At the end of a winch's 5 mm wire rope, this part couples to a boat's bow eye of 12 mm bar and pulls with up to 8.8 kN. The rope's soft eye is threaded through it.

It also carries a sprung safety latch: a sheet channel 12 mm wide inside, reaching 25 mm from a 3 mm rivet, which swings inward by about 44 degrees and shuts against the inside of the point. The latch's coil spring has a 7 mm bore, is 5.6 mm long, and sits between the latch's cheeks. The winch is used outdoors and gets knocked about. 50,000 are needed a year.

The pull passes about 19 mm beside the middle of the back, so the back bends: 8,800 × 19 gives about 170 N m. Its section there is an ellipse, 14.3 mm deep and 17 mm thick. Bending and tension make about 550 MPa, and the curve adds to this on the inside. Mild steel would open, so it is 42CrMo4, drop forged, then quenched and tempered.

All sections are rounded and lie about one flat parting plane, so the dies release them. They taper toward the point, where the load is least.

The ring is 7.5 mm thick with a 13.5 mm opening for the rope.

Below the ring, a lug on one side and a round boss on the other take the latch's rivet, in a drilled 3.3 mm hole. Together they are 11.2 mm wide and keep the cheeks apart. The boss is 6.4 mm across at its foot and centres the spring. The lug's lower flank stops the open latch.

The model, in CadQuery:

```python
"""Hook."""

import cadquery as cq

EYE_R, EYE_WIRE = 10.5, 7.5
HOOK_SECTIONS = [((-5, -10.5), (5, -10.5), 3.5), ((-4.5, -18.5), (7, -16.5), 7.5), ((-2.5, -26.5), (11.5, -22), 11.5),
                 ((3.5, -34), (18, -29), 15), ((8.3, -43.5), (22.5, -42), 17), ((7, -52), (17.5, -58.5), 16.5),
                 ((1.5, -56.7), (7, -68), 15), ((-5.5, -57), (-6, -70), 13.5), ((-11.5, -53.5), (-17.5, -64), 11),
                 ((-16.5, -47.5), (-23.5, -55), 9), ((-20, -42.5), (-26, -46.5), 6.5), ((-23.5, -38.5), (-26, -39.5), 3)]
LATCH_PIVOT = (-10.5, -18.5)
LUG_R = 4.5
LUG_H = 5.6
ARBOR_D = 6.4
LUG_HOLE = 3.3
LUG_OUTLINE = [(-17.2, -16.1, LUG_R), (-10.2, -27.4, 3), (4, -23, 1), (0, -13, 1), (-7, -12.4, 3)]  # its lower flank stops the open latch


def rounded_polygon(corners):
    points = [c[:2] for c in corners]
    s = cq.Sketch().polygon(points + points[:1])
    for x, y, r in corners:
        if r:
            s = s.reset().vertices(cq.selectors.NearestToPointSelector((x, y, 0))).fillet(r)
    return s.reset()


def make_hook_forging():
    sections = []
    for inner, outer, thick in HOOK_SECTIONS:
        inner, outer = cq.Vector(*inner), cq.Vector(*outer)
        across = outer - inner
        plane = cq.Plane(origin=(inner + outer) * 0.5, xDir=across, normal=across.cross(cq.Vector(0, 0, 1)))
        sections.append(cq.Workplane(plane).ellipse(across.Length / 2, thick / 2).val())
    body = cq.Workplane(obj=cq.Solid.makeLoft(sections))

    eye = cq.Workplane("YZ").moveTo(EYE_R, 0).circle(EYE_WIRE / 2).revolve(360, (0, 0, 0), (0, 1, 0))
    lug = cq.Workplane("XY").placeSketch(rounded_polygon(LUG_OUTLINE)).extrude(-LUG_H, taper=6)
    # the spring's arbor, which also keeps the latch's cheeks apart
    arbor = cq.Workplane("XY").center(*LATCH_PIVOT).circle(ARBOR_D / 2).extrude(LUG_H, taper=6)
    return body.union(eye).union(lug).union(arbor)


pivot_hole = cq.Workplane("XY").center(*LATCH_PIVOT).circle(LUG_HOLE / 2).extrude(2 * LUG_H, both=True)

result = make_hook_forging().cut(pivot_hole)
```
